Sixty times a year we need the rear flange of a vacuum slit unit, which carries the isolating flap and comes off to the rear with it, so that the flap's seal can be changed. Measured from the housing's rear face, in mm, it fits a 96 bore with a 96 × 2.5 O-ring, which lies in the housing's own recess, 102.6 wide and 1.9 deep, and six M6 × 40 screws on 117, the first at 90°; the flap's ring bears on a 40 circle 4 forward, with about 230 N plus 1 bar; the hinge block's 16.5 × 27.7 foot stands 2.5 forward, centred 32.75 off axis at 90°, on two M4 at (±8.5, 36), whose screws are drilled through to vent the holes. A gauge tee (ISO 6149 M12) at 0°, 20 back, must sense the gas in front of the flap, the instrument's ISO-F 63 face (130 outside, 70 bore, four M8 on 110, the first at 45°) lies 40 back, and a beam 34 wide passes the seat at 10⁻⁶ mbar.

The seat decides how this piece is made. It lies on the open front face of a 6061-T6 turning, where the tool can finish it cleanly, and it stays bare for the vacuum.

The port is 36 mm, which passes the 34 mm beam and leaves a flat land under the 40 mm ring. After 2 mm it opens at 45° to the instrument's 70 mm bore.

A channel 1.5 mm deep and 16.56 mm wide takes the hinge block with 0.06 mm of play and keeps it square. It starts 24.5 mm from the axis, outside the ring's track.

The M6 heads sink 9.5 mm into the rear, clear of the instrument. That leaves a grip of 30.5 mm and 9.5 mm of screw for the housing.

A 7 mm hole, 42 mm off axis, runs back from the front face to the tee's port. The gauge therefore reads the lamp side even with the flap shut.

The part in FreeCAD (millimetres):

```python
"""Seat flange. Carries the flap. With the valve open both come off to the rear, and the slit stays set.

z points forward, and the housing's rear face is at z = -102; x points to 0° and y to 90°.
"""

import FreeCAD as App
import Part
from FreeCAD import Vector
import math

RUN = 0.03
NPT_8, NPT_4 = 10.3, 13.7  # 1/8 and 1/4 NPT; this part has neither
PITCH = {1.6: 0.35, 3: 0.5, 4: 0.7, 6: 1, 8: 1.25, 12: 1.5, 14: 1, NPT_8: 0.941, NPT_4: 1.411}
CORE = {1.6: 1.25, 3: 2.5, 4: 3.3, 6: 5, 8: 6.8, 12: 10.5, 14: 13}
CLEAR = {1.6: 2.1, 3: 3.4, 4: 4.5, 6: 7}  # clearance holes
HEAD_ROOM = {3: 6, 4: 7.5, 6: 10.8}
X, Z = Vector(1, 0, 0), Vector(0, 0, 1)
OUTER_D = 130
BOLT_CIRCLE = 117
COVER_SCREWS = [App.Rotation(Z, 90 + 60 * i).multVec(X * (BOLT_CIRCLE / 2)) for i in range(6)]
FRONT_BORE = 96
LIP_H = 4
REGISTER_PLAY = 0.1
SEAT_Z = -98
BACK_Z = -142
JOINT_Z, FLANGE_GRIP = SEAT_Z - LIP_H, 30.5
PORT_D = 36
PORT_LAND = 2
ISO_RECESS, ISO_CIRCLE = 70, 110  # ISO-F 63 flange, tapped M8
ISO_HOLES = [App.Rotation(Z, 45 + 90 * i).multVec(X * (ISO_CIRCLE / 2)) for i in range(4)]
FLAT = 63
TEE_Z = -122
KNOB_SIDE = 0
BOSS_THREAD, BOSS_MOUTH, BOSS_CONE, BOSS_ANGLE, SPOT_FACE = 12, 13.8, 2.4, 15, 22  # O-ring port ISO 6149-1 M12 x 1.5
TEE_PASSAGE = 6
BYPASS_D = 7
BYPASS_R = 42
TAP_DEPTH = dict(cover=11.5, flange=14, frame=7.2, hinge=7.2, base=6, gland=6, cap=12, port=12.5)
HINGE_Y = 28.5
KNUCKLE_R = 4
BLOCK_END, BLOCK_SUNK, HINGE_SCREWS = 41, 1.5, [(8.5, 36), (-8.5, 36)]
BLOCK_START = HINGE_Y - KNUCKLE_R
CHANNEL_Y, CHANNEL_W = (BLOCK_START + BLOCK_END) / 2, BLOCK_END - BLOCK_START + 2 * RUN
LIP_D = FRONT_BORE - REGISTER_PLAY
FLANGE_SPIGOT = [(LIP_D - 1, SEAT_Z), (LIP_D, SEAT_Z - 0.5), (LIP_D, JOINT_Z), (OUTER_D - 0.8, JOINT_Z), (OUTER_D, JOINT_Z - 0.4)]
FLANGE_RIM = [(OUTER_D - 0.8, BACK_Z), (OUTER_D, BACK_Z + 0.4)]
FLANGE_BORE = [(ISO_RECESS, BACK_Z), (ISO_RECESS, SEAT_Z - PORT_LAND - (ISO_RECESS - PORT_D) / 2), (PORT_D, SEAT_Z - PORT_LAND)]
BOSS_THROAT = BOSS_MOUTH - 2 * BOSS_CONE * math.tan(math.radians(BOSS_ANGLE))


def radial(side, r, z):
    """A place round the body, and the direction outward from it."""
    turn = App.Rotation(Z, side)
    return turn.multVec(Vector(r, 0, z)), turn.multVec(X)


def turned(*corners):
    points = [Vector(d / 2, 0, z) for d, z in corners]
    profile = Part.Face(Part.makePolygon(points + points[:1]))
    return profile.revolve(Vector(0, 0, 0), Z, 360)


def hole(d, depth, place, inward):
    return Part.makeCylinder(d / 2, depth, place, inward)


def tapped(d, depth, place, inward):
    return [hole(d, depth, place, inward), hole(CORE[d], depth + 2 * PITCH[d], place, inward)]


def boss_port(place, inward):
    return tapped(BOSS_THREAD, TAP_DEPTH["port"], place, inward) + [
        Part.makeCone(BOSS_MOUTH / 2, BOSS_THROAT / 2, BOSS_CONE, place, inward),
        Part.makeCone(BOSS_THROAT / 2, 0, BOSS_THROAT / 2, place + inward * BOSS_CONE, inward),
    ]


flange = turned((PORT_D, SEAT_Z), *FLANGE_SPIGOT, *FLANGE_RIM[::-1], *FLANGE_BORE)

cuts = []
back = Vector(0, 0, BACK_Z)
for p in ISO_HOLES:
    cuts += tapped(8, TAP_DEPTH["flange"], back + p, Z)
for p in COVER_SCREWS:
    cuts.append(hole(CLEAR[6], JOINT_Z - BACK_Z, back + p, Z))
    cuts.append(hole(HEAD_ROOM[6], JOINT_Z - BACK_Z - FLANGE_GRIP, back + p, Z))

floor_z = SEAT_Z - BLOCK_SUNK
cuts.append(Part.makeBox(OUTER_D, CHANNEL_W, BLOCK_SUNK, Vector(-OUTER_D / 2, CHANNEL_Y - CHANNEL_W / 2, floor_z)))
for x, y in HINGE_SCREWS:
    cuts += tapped(4, TAP_DEPTH["hinge"], Vector(x, y, floor_z), -Z)

cuts.append(hole(BYPASS_D, SEAT_Z - TEE_Z + TEE_PASSAGE, Vector(BYPASS_R, 0, SEAT_Z), -Z))

port, outward = radial(KNOB_SIDE, FLAT, TEE_Z)
cuts.append(Part.makeCylinder(SPOT_FACE / 2, 5, port, outward))
cuts += boss_port(port, -outward)
cuts.append(hole(TEE_PASSAGE, FLAT - BYPASS_R, port, -outward))

for c in cuts:
    flange = flange.cut(c)

result = flange.removeSplitter()
Part.show(result)
```
